Rain and wash water must be kept out of the two open upper ends of a pressure washer's steel frame tube, and this piece closes one of them. Seen along the tube's axis, the opening is a half circle of 16 mm radius on the inboard side and one of 12.9 mm radius on the outboard side, because a half-round steel channel, 3 mm thick, fills the outer rim there and runs 20 mm down into the tube. The piece carries no load, stays in place for the life of the cart, and is needed 12,000 times a year.

With no load to carry, a flat plate is enough. I blank it from 2 mm S235, thick enough to weld to the tube and the channel without burning through easily, and it is powder coated with the frame.

The outline follows the stepped opening in one piece: a half disc of 15.85 mm radius inboard, and a tongue of 12.8 mm radius that fills the hollow of the channel. That leaves gaps of 0.15 mm to the tube and 0.1 mm to the channel, which the weld bridges. The arcs are struck from centres slightly off the tube's axis, so at 45 degrees the gaps narrow to 0.09 mm and 0.06 mm. The step between the two halves stands 0.1 mm clear of the channel's edges.

A round cap would not go in past the channel, and a half cap would leave the channel's hollow open to the rain. The blank needs no bending, hole or machining.

CAD program (OpenSCAD, mm):

```openscad
// Tube cap.

$fn = 96;

CHANNEL_R = 15.9;
CHANNEL_T = 3;
CAP_T = 2;

CAP_R = CHANNEL_R - 0.05;
CAP_TONGUE = CHANNEL_R - CHANNEL_T - 0.1;

// Clockwise quarter arc around c, starting at angle a
function quarter_arc(c, r, a) =
    let (n = $fn / 4)
    [for (i = [0:n]) c + r * [cos(a - 90 * i / n), sin(a - 90 * i / n)]];

// The +y side, then its mirror image
side = concat(
    quarter_arc([-0.15, 0.15], CAP_R - 0.15, 180),
    [[-0.1, CAP_R], [-0.1, CAP_TONGUE]],
    quarter_arc([0.1, 0.1], CAP_TONGUE - 0.1, 90)
);
mirrored = [for (i = [len(side) - 1:-1:0]) [side[i].x, -side[i].y]];

linear_extrude(height = CAP_T)
    polygon(concat(side, mirrored));
```
